Under a lifting mast hangs a crossbeam, a 150 mm square tube with corners of 12 mm radius, which carries two spool tongs. This part closes the front of the short box that joins the tube to the mast's flange. Measured from the tube's axis, the flange's underside is 150 mm up. Two cross plates stand 170 mm apart inside, and this part fits between them, flat against the tube's front face. Spool, crossbeam and tongs weigh 1,400 kg together, and an end guard can push the spool along the tube with 11 kN. Three are wanted each year, for a mill hall.

Cross plates resist loads across the tube but would fold under a push along it. A plate on the tube's front face takes that push in its own plane. Even if it takes all 11 kN, that is 11,000 / (170 × 12) = 5.4 MPa of shear, so strength does not set the thickness; 12 mm S355 gives an edge that is easy to weld to a thick flange.

The width of 170 mm and the upper edge follow from the neighbours. The lower edge was free. It ends 55 mm below the tube's axis, 8 mm above the start of the corner radius, so a fillet weld still has flat wall to lie on. The plate is then 205 mm high and laps the tube by 130 mm.

It stays a plain rectangle, cut from plate and welded to the flange and the tube.

The model, in FreeCAD:

```python
"""Saddle side. x runs along the tube, y points up with the tube's axis at y = 2000, and the face at z = 0 lies against the tube."""

import FreeCAD as App
import Part
from FreeCAD import Vector

MAST_Z = 2190
FLANGE_PLATE = 20
SADDLE_X, SADDLE_THICK, SADDLE_BOTTOM, SADDLE_TOP = 85, 12, 1945, MAST_Z - 2 * FLANGE_PLATE

result = Part.makeBox(2 * SADDLE_X, SADDLE_TOP - SADDLE_BOTTOM, SADDLE_THICK, Vector(-SADDLE_X, SADDLE_BOTTOM, 0))
Part.show(result)
```
